Oil leaves a cooler at its underside and must reach a filter that is clamped to the cooler's flank. Please design the line between them.

Datum is the mouth of the cooler's outlet coupling, which faces straight down and takes a 6.35 tube 8 deep by brazing. The filter's inlet also faces down. Its mouth is 190 higher and 99.6 to the side, and its twin-ferrule fitting takes a 6.35 tube 15.2 deep. The cabinet's floor lies 34 below the datum; cooler and filter sway together above it on rubber mounts, so keep clear. A water elbow hangs from the cooler's axis, 26 beside the straight line between the two ends, down to 17 below the datum. Its hose, 15 thick, runs on toward the filter, with its centre 10 below the datum and 13 beside that line.

The line carries 1.06 l/min of oil at up to 24 bar. 400 a year.

Both openings face down, so the tube is a lopsided U in one plane: 23 down, 99.6 across and 220 up, measured to the corners. Soft copper refrigeration tube bends easily, brazes to the coupling and suits the ferrules.

The short leg sets the depth. A bend radius of 13 leaves 10 straight, 8 of it inside the coupling. The cross run then has its centre 15 below the coupling's mouth and passes beside the water elbow, and about 3 clear of its hose. Its underside stays about 16 above the floor, which is left for the sway.

The long leg is straight for over 200, so the full 15.2 enters the ferrules on round tube. Both ends hang on the same swaying body, and the line needs no flexible loop.

With a 0.8 wall the bore is 4.75, and the oil moves at 1.0 m/s. Hoop stress at 24 bar is 2.4 × 2.4 / 0.8 = 7 MPa.

The part in OpenSCAD (millimetres):

```openscad
// Cooled oil tube. Its origin is the end of its short leg, inside the coupling and 8 above the datum; z points up.

$fn = 96;
eps = 0.01;

function polar(r, angle) = r * [cos(angle), sin(angle)];

COPPER_14 = [6.35, 0.8, 13];  // outer diameter, wall, bend radius
FERRULE_14 = 15.2;
CAPSULE = [-89, 31];
OIL_LINE_Z = 96;
COOLER_ANGLE = 124;
COOLER_OFF = 138.5;
COOLER = CAPSULE + polar(COOLER_OFF, COOLER_ANGLE);
COOLER_Z = [127, 423];
GAS_COIL_OFF = 2;
OIL_COIL_R = 22.25;
OIL_SWEEP = 33 * 360 - 190;
OIL_LEADS = [16, 34];
OIL_COIL_ANGLE = 258;
GAS_PORT_ANGLES = [258, 78];
COILS = COOLER + polar(GAS_COIL_OFF, GAS_PORT_ANGLES[0]);
LAP = 8;
FILTER_ANGLE = 9;
FILTER_OFF = 75;
FILTER_Z = [321, 392];
FILTER = COOLER + polar(FILTER_OFF, FILTER_ANGLE);
FILTER_INLET_L = 20;

// The place of the cooler's outlet in plan, straight below the upper end of the oil coil inside
OIL_OUT_ANGLE = OIL_COIL_ANGLE + OIL_SWEEP;
OIL_OUT = COILS + polar(OIL_COIL_R, OIL_OUT_ANGLE) - polar(OIL_LEADS[1], OIL_OUT_ANGLE - 90);
OIL_JOINT_Z = COOLER_Z[0] - LAP;

// The tube goes down from the joint, across to the filter and up to its inlet
across = FILTER - OIL_OUT;
run = norm(across);
heading = atan2(across[1], across[0]);
low = OIL_LINE_Z - OIL_JOINT_Z;
top = FILTER_Z[0] - FILTER_INLET_L + FERRULE_14 - OIL_JOINT_Z;

// A quarter bend in the XZ plane, starting at an angle from +x
module elbow(d, radius, start) {
    rotate([90, 0, 0])
        rotate([0, 0, start])
            rotate_extrude(angle = 90)
                translate([radius, 0])
                    circle(d = d);
}

// Straights and bends of one radius; both ends run on by extra
module rod_along(d, radius, extra = 0) {
    bend_z = low + radius;

    translate([0, 0, bend_z - eps])
        cylinder(d = d, h = extra - bend_z + eps);
    translate([radius, 0, bend_z])
        elbow(d, radius, 180);
    translate([radius - eps, 0, low])
        rotate([0, 90, 0])
            cylinder(d = d, h = run - 2 * radius + 2 * eps);
    translate([run - radius, 0, bend_z])
        elbow(d, radius, 270);
    translate([run, 0, bend_z - eps])
        cylinder(d = d, h = top + extra - bend_z + eps);
}

module tube_along(d, wall, radius) {
    difference() {
        rod_along(d, radius);
        rod_along(d - 2 * wall, radius, extra = 1);
    }
}

rotate([0, 0, heading])
    tube_along(COPPER_14[0], COPPER_14[1], COPPER_14[2]);
```
